Design the strip that seals a slotted air cylinder from inside.

- Barrel: 506 mm long, bore 25 mm, slot 4 mm wide. The seat is a flat chord of the bore, 8.4 mm wide, with no recess.
- Pressure: 8 bar from inside. The slot may open by 0.2 mm.
- A piston passes at up to 1.5 m/s. Between its seals the strip is led 5.4 mm down and back, with radii no tighter than 55 mm, in a channel 8.6 mm wide. Round rubber lips slide over strip and bore together.
- Magnets beside the slot hold it when there is no pressure.
- At each end, M2.5 screws stand 3.8 and 10.2 mm inside the barrel's end face. Beyond that face there is a pocket 9.5 mm deep.
- It must be possible to pull it straight before clamping.
- Five million double strokes; 1,000 a year.

Full-hard 301 stainless is springy, resists rust and is magnetic, so the magnets can hold it. The strip is slit to 8 mm, which covers the slot by 2 mm on each side and runs freely in the 8.6 mm channel.

Thickness is a balance. At 0.15 mm, 8 bar across the opened slot of 4.2 mm gives about 470 MPa, and bending to 55 mm radius gives 193,000 x 0.15/110 = 263 MPa. Thicker strip would bend harder at every pass.

A plain edge would be a 0.15 mm step under the rubber lips. Both edges are therefore ground at 10° on the bore side, over 0.8 mm, down to 0.01 mm. That makes them as sharp as a blade, along the tails too: the strip must be delivered in a sleeve, and threaded and pulled in cut-resistant gloves.

The screw holes are pierced as slots, 3.8 x 2.9 mm, so the strip can move lengthwise before it is clamped. Tails reach 8 mm past the barrel, each with a 2.5 mm eye to pull by.

The model, in CadQuery:

```python
"""Inner band. x = 0 is the barrel's middle and +z is toward the slot; the piston, and with it the bow, stands at x = -8."""

import math
import cadquery as cq

STROKE = 350
DEAD_L = 200  # length over the caps, less the stroke
CAP_L = 22
BARREL_L = STROKE + DEAD_L - 2 * CAP_L
SLIDE_X = -8
CLEAR = {2.5: 2.9, 3: 3.4, 4: 4.5, 5: 5.5, 6: 6.6}
INNER_BAND_W, INNER_BAND_T = 8, 0.15
FEATHER_T, FEATHER_ANGLE = 0.01, 10  # its edges are ground thin on the bore's side, so that the seals run from bore to band without a step
INNER_BAND_DIP, INNER_BAND_SLOPE, INNER_BAND_R = 5.4, 11, (125, 55)  # the bow that it takes under the guide: radii of crown and feet
TAIL_L, TAIL_EYE_X, TAIL_EYE_D = 8, 5, 2.5  # it stands out of the barrel, to be held and drawn straight
BAND_SLOT_L = 3.8  # lets a band be drawn straight before it is clamped
CLAMP_X = (-10.2, -3.8)  # the two screws at each end, from the barrel's end face; both pass through this band


def tan(angle):
    return math.tan(math.radians(angle))


def mirrored(points):
    """The half outline of (u, v) points, and its image about u = 0."""
    return [*points, *[(-u, v) for u, v in reversed(points)]]


INNER_WAVE = dict(rise=-INNER_BAND_DIP, slope=INNER_BAND_SLOPE, radii=INNER_BAND_R)
INNER_BAND = dict(wave=INNER_WAVE, half=BARREL_L / 2 + TAIL_L, width=INNER_BAND_W, t=INNER_BAND_T, slots=CLAMP_X, eyes=[TAIL_EYE_X], feather=INNER_BAND_T - FEATHER_T)


def wave_straight(rise, slope, radii):
    """Length of the straight between the crown and the foot of a band's wave."""
    angle = math.radians(slope)
    return (abs(rise) - sum(radii) * (1 - math.cos(angle))) / math.sin(angle)


def wave_run(rise, slope, radii):
    """From the wave's middle to where the band lies level again."""
    angle = math.radians(slope)
    return sum(radii) * math.sin(angle) + wave_straight(rise, slope, radii) * math.cos(angle)


def wave_line(wave, ends, middle=0, level=0):
    """A band's middle line in (x, z) from one end to the other: level, foot, straight, crown, and back again."""
    crown_r, foot_r = wave["radii"]
    turn = math.radians(math.copysign(wave["slope"], wave["rise"]))
    straight = wave_straight(**wave)
    run, climb = straight * math.cos(turn), straight * math.sin(turn)
    foot_run, foot_climb = foot_r * math.sin(abs(turn)), math.copysign(foot_r * (1 - math.cos(turn)), turn)
    return (
        cq.Workplane("XZ")
        .moveTo(ends[0], level)
        .lineTo(middle - wave_run(**wave), level)
        .tangentArcPoint((foot_run, foot_climb))
        .line(run, climb)
        .tangentArcPoint((2 * crown_r * math.sin(abs(turn)), 0))
        .line(run, -climb)
        .tangentArcPoint((foot_run, -foot_climb))
        .lineTo(ends[1], level)
    )


def band(wave, half, width, t, slots, eyes, feather):
    """A steel band as it lies with the piston in place; its underside is z = 0 at both ends."""
    edge = [(width / 2 - feather / tan(FEATHER_ANGLE), 0), (width / 2, feather)] if feather else [(width / 2, 0)]
    strip = (
        cq.Workplane("YZ", origin=(-half, 0, 0))
        .polyline(mirrored([*edge, (width / 2, t)]))
        .close()
        .sweep(wave_line(wave, (-half, half), SLIDE_X, t / 2), transition="transformed")
    )
    clamp_slots = (
        cq.Workplane("XY")
        .pushPoints([(end * (BARREL_L / 2 + x), 0) for end in (1, -1) for x in slots])
        .slot2D(BAND_SLOT_L, CLEAR[2.5])
        .extrude(2 * t, both=True)
    )
    tail_eyes = (
        cq.Workplane("XY")
        .pushPoints([(end * (BARREL_L / 2 + x), 0) for end in (1, -1) for x in eyes])
        .circle(TAIL_EYE_D / 2)
        .extrude(2 * t, both=True)
    )
    return strip.cut(clamp_slots).cut(tail_eyes)


result = band(**INNER_BAND)
```
